- Two of these a year, for one rover.
- Each is a short fore-and-aft rail. A pair carries the deck plate on which a robot arm turns.
- It fits between two cross members of 38.1 mm square 6061-T6 tube, whose facing sides are 142.6 mm apart. The tops must be level, as the deck also lies on the front member. The rear member has a 3.5 mm vent behind the middle of the rail's end, through which the welded rail breathes.
- Two vertical M6 bolts hold the deck, 22.7 and 122.7 mm from the rear cross member's face, on the rail's centreline. Their nuts sit underneath, and the bolts must stay tight.
- With the arm stretched out, one bolt pulls up while the other pushes down, with up to 600 N each.
- The rover works outdoors in dust and showers.

Two opposed bolt loads of 600 N, 100 mm apart, give end reactions of 600 × 100/142.6 = 421 N. The bending at a bolt is then 421 × 0.0227 = 9.6 N m. In 38.1 x 2.4 mm square tube, less the bolt holes, that is about 3 MPa.

A lighter section would carry it, but the same tube as the cross members brings the tops level by itself, butts on squarely for welding, and needs no second stock. Only the side walls meet the cross members flat: the top and bottom walls meet their 3 mm rounded corners, so the weld must fill that groove, and be dressed flush on top where the deck lies, and underneath at the rear end, where the worm drive's blocks bolt up against the cross member and reach over the groove. The material is 6061-T6, sawn square at 142.6 mm.

Each bolt place is a hole of 11.2 mm through top and bottom, for an 11.1 mm sleeve welded in. The sleeve takes the clamping between deck and nut, which would otherwise dish the 2.4 mm walls and let the bolts go slack.

The model, in FreeCAD:

```python
"""Deck rail. x runs forward from the middle of its length, z up; the rear cross member's face lies at x = -71.3.

That member carries the worm drive that turns the arm, so the drive's sizes set the rail's length.
"""

from math import asin, cos, degrees, pi, radians
import FreeCAD as App
import Part
from FreeCAD import Vector

TUBE, TUBE_WALL, TUBE_R = 38.1, 2.4, 3
SLEEVES = {5: (9.525, 9.6), 6: (11.112, 11.2), 8: (14.287, 14.5), 12: (22.225, 22.5)}  # welded through a tube wherever a screw or pin crosses it: bar, hole
FRAME_FRONT = 303
BASE_X = 190
DECK_BOLT_X = (-45, 55)
WORM_MODULE = 2
WORM_TEETH = 75
WORM_PITCH_R = 11
WORM_HELIX = degrees(asin(WORM_MODULE / 2 / WORM_PITCH_R))  # 5 degrees: it locks itself
WORM_LEAD = pi * WORM_MODULE / cos(radians(WORM_HELIX))
WHEEL_PITCH_R = WORM_TEETH * WORM_LEAD / (2 * pi)
WORM_SWELL = 0.4  # the centres stand this much wider, as the nylon wheel grows with damp and heat
WORM_X = BASE_X - WHEEL_PITCH_R - WORM_PITCH_R - WORM_SWELL
DECK_RAIL_L = FRAME_FRONT - TUBE - WORM_X - TUBE / 2
DECK_RAIL_X = WORM_X + (TUBE + DECK_RAIL_L) / 2


def through(shape, d, points, z=200):
    return shape.cut([Part.makeCylinder(d / 2, 2 * z, Vector(x, y, -z)) for x, y in points])


def rounded_bar(length, size, r):
    bar = Part.makeBox(length, size, size, Vector(-length / 2, -size / 2, -size / 2))
    return bar.makeFillet(r, [e for e in bar.Edges if e.BoundBox.XLength > length / 2])


def square_tube(length):
    """Along x about the origin."""
    outer = rounded_bar(length, TUBE, TUBE_R)
    inner = rounded_bar(length + 2 * TUBE, TUBE - 2 * TUBE_WALL, TUBE_R - TUBE_WALL)
    return outer.cut(inner)


rail = square_tube(DECK_RAIL_L)
rail = through(rail, SLEEVES[6][1], [(BASE_X + x - DECK_RAIL_X, 0) for x in DECK_BOLT_X])

result = rail
Part.show(result)
```
